A robot's wrist hangs in a fork, and its pitch reducer is fixed to the inside of one cheek. I need the part that centres the reducer on that cheek and supports its input shaft.

All positions are along the pitch axis from the wrist's centre. The cheek runs from 42 to 50 mm, with a 30 mm bore and eight 3.4 mm holes on a 50 mm circle, the first at 22.5°. The reducer's output ring lies against the inside, with a matching 30 mm bore 3.5 deep and M3 threads. The 8 mm shaft carries a pressed-on ball bearing, 8 × 19 × 6, from 40 to 46. Behind it goes a wave washer, 15.5 × 18.7, free height 1.8, 63 N/mm, which must press with 50 N. A seal 8 × 16 × 5 keeps grease in. A pulley hub starts at 55, and belt pull loads the bearing with up to 190 N. Stay within 30.5 mm of the axis. 200 a year.

Two bores have to line up, so one turned nose of 29.96 mm passes through the cheek and 2 mm on into the reducer's ring. A flange outside, 59 mm across and 3 thick, has the same eight holes. The M3 screws clamp flange, cheek and ring together.

The bearing is tight on the shaft, so it must slide here, in a 19 mm seat. For 50 N the washer is squeezed by 50 / 63 = 0.8 mm, which leaves it 1 mm of room. The seat is therefore 7 mm deep, open toward the wrist. A 14 mm shoulder, 1 mm thick, parts it from the 16 mm seal seat, which opens outward. The washer rests almost wholly on solid metal outside the seal's diameter.

The wall round the bearing is 5.5 mm, ample for 190 N in 6061-T6. The part ends at 53, 2 mm short of the pulley. Everything is concentric, so it is turned from bar and only the screw holes are drilled.

The model, in CadQuery:

```python
"""J5 carrier."""

import cadquery as cq

CLEAR = {3: 3.4, 4: 4.5, 5: 5.5, 6: 6.6, 8: 9, 10: 11, 14: 15.5}
SLIP = 0.04
WAVE_BORE = 30  # pilot in the reducer's output ring
B698 = (8, 19, 6)
SHAFT_SEAL = (8, 16, 5)
FLOAT = 1
SIDE_Y = 50  # the cheek's outer face
FORK_Y = 42

FLANGE_H, SIDE_FLANGE_D = 3, 59
SIDE_END = SIDE_Y + FLANGE_H
J5_NOSE = FORK_Y - 2
SHOULDER_D = 14
J5_SEAL_Y = SIDE_END - SHAFT_SEAL[2]

EDGE = 0.3
pilot_r = (WAVE_BORE - SLIP) / 2
flange_r = SIDE_FLANGE_D / 2
bearing_r = B698[1] / 2
bearing_end = J5_NOSE + B698[2] + FLOAT
shoulder_r = SHOULDER_D / 2
seal_r = SHAFT_SEAL[1] / 2

# (radius, z), with a chamfer on each outer corner
outside = [
    (pilot_r - EDGE, J5_NOSE),
    (pilot_r, J5_NOSE + EDGE),
    (pilot_r, SIDE_Y),
    (flange_r - EDGE, SIDE_Y),
    (flange_r, SIDE_Y + EDGE),
    (flange_r, SIDE_END - EDGE),
    (flange_r - EDGE, SIDE_END),
]
bore = [
    (bearing_r + EDGE, J5_NOSE),
    (bearing_r, J5_NOSE + EDGE),
    (bearing_r, bearing_end),
    (shoulder_r + EDGE, bearing_end),
    (shoulder_r, bearing_end + EDGE),
    (shoulder_r, J5_SEAL_Y - EDGE),
    (shoulder_r + EDGE, J5_SEAL_Y),
    (seal_r, J5_SEAL_Y),
    (seal_r, SIDE_END - EDGE),
    (seal_r + EDGE, SIDE_END),
]

result = (
    cq.Workplane("XZ")
    .polyline(outside + bore[::-1])
    .close()
    .revolve(360, (0, 0, 0), (0, 1, 0))
    # screws
    .faces(">Z")
    .workplane(origin=(0, 0, SIDE_END))
    .polarArray(50 / 2, 22.5, 360, 8)
    .hole(CLEAR[3], FLANGE_H)
)
```
